An SFP+ port on a network card needs a floor that also latches the module. Take x from the mouth, y from the middle and z from the board's top: the module slides in at z 0.5, with a post under it 2.65 wide and 0.65 deep from x 2.5 to 5.1, which must click in, hold a 90 N cable pull and come free when the module's lever presses the latch down. The cover's walls have outer faces at y ±7.25, with lances 1.7 wide standing 0.5 out at z 2.1 to 3.7, at x 8, 19.1 and 29.1; below each lance the wall, 0.25 thick, is cut away 3.4 wide up to z 1; the board has 1.05 holes at x 31.575, y -3.95 and 1.45, and is cut away 7 wide up to x 13.4; a bracket edge crosses at x 3.5 to 4.36, z -0.4; a connector begins at x 38.4. We need 400,000 a year.

The latch has to be a spring, so the whole floor is 0.25 mm spring-hard phosphor bronze, stamped in a progressive die and nickel-plated.

A tongue 6 wide and 11 long is slit free at the mouth. Its 3.2 x 3.2 window takes the post with play, and the strips beside it carry 90 / (2 x 1.4 x 0.25) = 129 MPa on average. The tongue is coined 2.5° up so that it returns against the module, and a lip bent down 40° leads the post in. Pressed down, it meets the bracket's edge at 5° below level; the window edge has then dropped 0.76, enough for the post's 0.65.

Six clasps, 3.2 wide, rise outside the cover's walls, and their windows snap over the lances. Two legs, 0.6 wide, are bent down out of the floor itself into the board's holes. The floor stops at x 35.5, short of the connector.

CAD program (FreeCAD, mm):

```python
"""Cage floor."""

import math
import FreeCAD as App
import Part
from FreeCAD import Vector

CAGE_L = 48.8
CAGE_W = 14
CAGE_T = 0.25
FLOOR_Z = 0.5
FLOOR_R = 0.5
LEG_R = 0.75
REAR_X = CAGE_L - CAGE_T / 2
LEG_W, LEG_L = 0.6, 2.3
FLOOR_LEGS_X = REAR_X - 17.1
FLOOR_LEGS_Y = (-3.95, 1.45)
CLASPS_X, CLASP_W, CLASP_TOP = (8, 19.1, 29.1), 3.2, 4.6
LANCE_W = 1.7
LANCE_L = 1.6
LANCE_Z = 2.1
FLOOR_L, TONGUE_W, TONGUE_ROOT, TONGUE_SLIT = 35.5, 6, 11, 0.3
WINDOW_X, WINDOW_W, WINDOW_L = 2.3, 3.2, 3.2  # takes the SFP latch post, 2.65 x 2.6 and 2.5 behind the mouth
TONGUE_SET = 2.5
LIP_X, LIP_L, LIP_ANGLE = 1.25, 1, 40  # the lip reaches under the post's 0.65

FLOOR_BOTTOM = FLOOR_Z - CAGE_T
CLASP_Y, CLASP_Z = CAGE_W / 2 + CAGE_T - FLOOR_R, FLOOR_Z + FLOOR_R
LEG_BEND_X, LEG_WINDOW_W, LEG_WINDOW_L = FLOOR_LEGS_X - LEG_R - CAGE_T / 2, 1.6, 3.8
LEG_BEND_Z = FLOOR_BOTTOM - LEG_R
RELIEF_W, RELIEF_Y = 0.5, CLASP_Y - 0.4
DIAGONAL = math.sqrt(0.5)

X, Y, Z = Vector(1, 0, 0), Vector(0, 1, 0), Vector(0, 0, 1)


def fillet_along(shape, radius, axis, test=lambda p: True):
    """Fillet the straight edges along an axis whose midpoints pass the test."""
    edges = [
        e for e in shape.Edges
        if isinstance(e.Curve, Part.Line)
        and e.Curve.Direction.cross(axis).Length < 1e-6
        and test(e.CenterOfMass)
    ]
    return shape.makeFillet(radius, edges)


def floor_prism(points):
    """A polygon in x and y, as thick as the floor."""
    corners = [Vector(x, y, FLOOR_BOTTOM) for x, y in points]
    return Part.Face(Part.makePolygon(corners + corners[:1])).extrude(Z * CAGE_T)


def bent_strip(points, width):
    """A strip with an outer arc, a straight end and an inner arc, extruded by a vector."""
    edges = [Part.Arc(*points[:3]).toShape()]
    edges += Part.makePolygon(points[2:6]).Edges
    edges += [Part.Arc(*points[5:]).toShape(), Part.makeLine(points[7], points[0])]
    return Part.Face(Part.Wire(edges)).extrude(width)


def floor_plate():
    """The flat floor, open for the tongue, the clasps and the legs."""
    plate = Part.makeBox(FLOOR_L, CAGE_W, CAGE_T, Vector(0, -CAGE_W / 2, FLOOR_BOTTOM))
    plate = fillet_along(plate, 0.5, Z, lambda p: p.x > FLOOR_L - 0.01)

    # mouth opening, with a slit on each side of the tongue's root
    edge, slit, end = TONGUE_W / 2, TONGUE_W / 2 + TONGUE_SLIT, TONGUE_ROOT + TONGUE_SLIT
    opening = floor_prism([(0, -slit), (end, -slit), (end, -edge), (TONGUE_ROOT, -edge),
                           (TONGUE_ROOT, edge), (end, edge), (end, slit), (0, slit)])
    opening = fillet_along(opening, 0.125, Z, lambda p: p.x > end - 0.01)
    plate = plate.cut(opening)
    plate = fillet_along(plate, 0.3, Z, lambda p: p.x < 0.01 and abs(p.y) < CAGE_W / 2 - 0.1)

    # clasp roots and the bend reliefs beside them
    sides = (-CAGE_W / 2, CAGE_W / 2)
    root_l = CAGE_W - 2 * CLASP_Y
    roots = [
        Part.makeBox(CLASP_W, root_l, CAGE_T, Vector(x - CLASP_W / 2, y - root_l / 2, FLOOR_BOTTOM))
        for x in CLASPS_X for y in sides
    ]
    offset = (CLASP_W + RELIEF_W) / 2
    relief_l = CAGE_W - 2 * RELIEF_Y
    relief = Part.makeBox(RELIEF_W, relief_l, CAGE_T, Vector(-RELIEF_W / 2, -relief_l / 2, FLOOR_BOTTOM))
    relief = fillet_along(relief, 0.2, Z)
    reliefs = [
        relief.translated(Vector(x + dx, y, 0))
        for x in CLASPS_X for dx in (-offset, offset) for y in sides
    ]
    plate = plate.cut(roots).cut(reliefs)

    # leg windows
    a, b = LEG_BEND_X - 0.4, LEG_BEND_X + LEG_WINDOW_L
    u, v = LEG_W / 2, LEG_WINDOW_W / 2
    window = floor_prism([(LEG_BEND_X, u), (a, u), (a, v), (b, v), (b, -v), (a, -v), (a, -u), (LEG_BEND_X, -u)])
    window = fillet_along(window, 0.2, Z, lambda p: p.x < a + 0.01)
    window = fillet_along(window, 0.5, Z, lambda p: p.x > b - 0.01)
    return plate.cut([window.translated(Vector(0, y, 0)) for y in FLOOR_LEGS_Y])


def tongue_section(x):
    """The cross-section of the flat tongue at x."""
    y = TONGUE_W / 2
    return Part.Face(Part.makePolygon([
        Vector(x, -y, FLOOR_BOTTOM),
        Vector(x, y, FLOOR_BOTTOM),
        Vector(x, y, FLOOR_Z),
        Vector(x, -y, FLOOR_Z),
        Vector(x, -y, FLOOR_BOTTOM),
    ]))


def sprung_tongue():
    """The tongue with its latch window and lip, set upwards from its root."""
    lip_axis = Vector(LIP_X, 0, FLOOR_BOTTOM - FLOOR_R)
    lip = Part.makeBox(LIP_L, TONGUE_W, CAGE_T, Vector(LIP_X - LIP_L, -TONGUE_W / 2, FLOOR_BOTTOM))
    lip = fillet_along(lip, 0.5, Z, lambda p: p.x < LIP_X - LIP_L + 0.01)
    lip = lip.rotated(lip_axis, Y, -LIP_ANGLE)
    lip_bend = tongue_section(LIP_X).revolve(lip_axis, -Y, LIP_ANGLE)

    latch_window = Part.makeBox(WINDOW_L, WINDOW_W, CAGE_T, Vector(WINDOW_X, -WINDOW_W / 2, FLOOR_BOTTOM))
    latch_window = fillet_along(latch_window, 0.15, Z)

    root_axis = Vector(TONGUE_ROOT, 0, FLOOR_Z + FLOOR_R)
    tongue = Part.makeBox(TONGUE_ROOT - LIP_X, TONGUE_W, CAGE_T, Vector(LIP_X, -TONGUE_W / 2, FLOOR_BOTTOM))
    tongue = tongue.cut(latch_window).fuse(lip_bend).fuse(lip)
    tongue = tongue.rotated(root_axis, Y, TONGUE_SET)
    root_bend = tongue_section(TONGUE_ROOT).revolve(root_axis, Y, TONGUE_SET)
    return tongue.fuse(root_bend)


def floor_leg():
    """A leg bent down from the floor, at y = 0."""
    inner, outer = LEG_R, LEG_R + CAGE_T
    profile = [
        (LEG_BEND_X, FLOOR_Z),
        (LEG_BEND_X + outer * DIAGONAL, LEG_BEND_Z + outer * DIAGONAL),
        (LEG_BEND_X + outer, LEG_BEND_Z),
        (LEG_BEND_X + outer, -LEG_L),
        (LEG_BEND_X + inner, -LEG_L),
        (LEG_BEND_X + inner, LEG_BEND_Z),
        (LEG_BEND_X + inner * DIAGONAL, LEG_BEND_Z + inner * DIAGONAL),
        (LEG_BEND_X, FLOOR_BOTTOM),
    ]
    leg = bent_strip([Vector(x, -LEG_W / 2, z) for x, z in profile], Y * LEG_W)
    return fillet_along(leg, 0.25, X, lambda p: p.z < -LEG_L + 0.01)


def clasp_pair():
    """Two opposite clasps bent up from the floor, at x = 0, with their windows."""
    inner, outer = FLOOR_R, FLOOR_R + CAGE_T
    profile = [
        (CLASP_Y, FLOOR_BOTTOM),
        (CLASP_Y + outer * DIAGONAL, CLASP_Z - outer * DIAGONAL),
        (CLASP_Y + outer, CLASP_Z),
        (CLASP_Y + outer, CLASP_TOP),
        (CLASP_Y + inner, CLASP_TOP),
        (CLASP_Y + inner, CLASP_Z),
        (CLASP_Y + inner * DIAGONAL, CLASP_Z - inner * DIAGONAL),
        (CLASP_Y, FLOOR_Z),
    ]
    clasp = bent_strip([Vector(-CLASP_W / 2, y, z) for y, z in profile], X * CLASP_W)
    clasp = fillet_along(clasp, 0.5, Y, lambda p: p.z > CLASP_TOP - 0.01)

    window_w, window_l = LANCE_W + 0.2, CAGE_W + 4
    window = Part.makeBox(window_w, window_l, LANCE_L + 0.1, Vector(-window_w / 2, -window_l / 2, LANCE_Z - 0.1))
    window = fillet_along(window, 0.15, Y)
    clasp = clasp.cut(window)
    return [clasp, clasp.mirror(Vector(0, 0, 0), Y)]


floor = floor_plate().fuse(sprung_tongue())
leg = floor_leg()
for y in FLOOR_LEGS_Y:
    floor = floor.fuse(leg.translated(Vector(0, y, 0)))
clasps = clasp_pair()
for x in CLASPS_X:
    for clasp in clasps:
        floor = floor.fuse(clasp.translated(Vector(x, 0, 0)))

result = floor.removeSplitter()
Part.show(result)
```
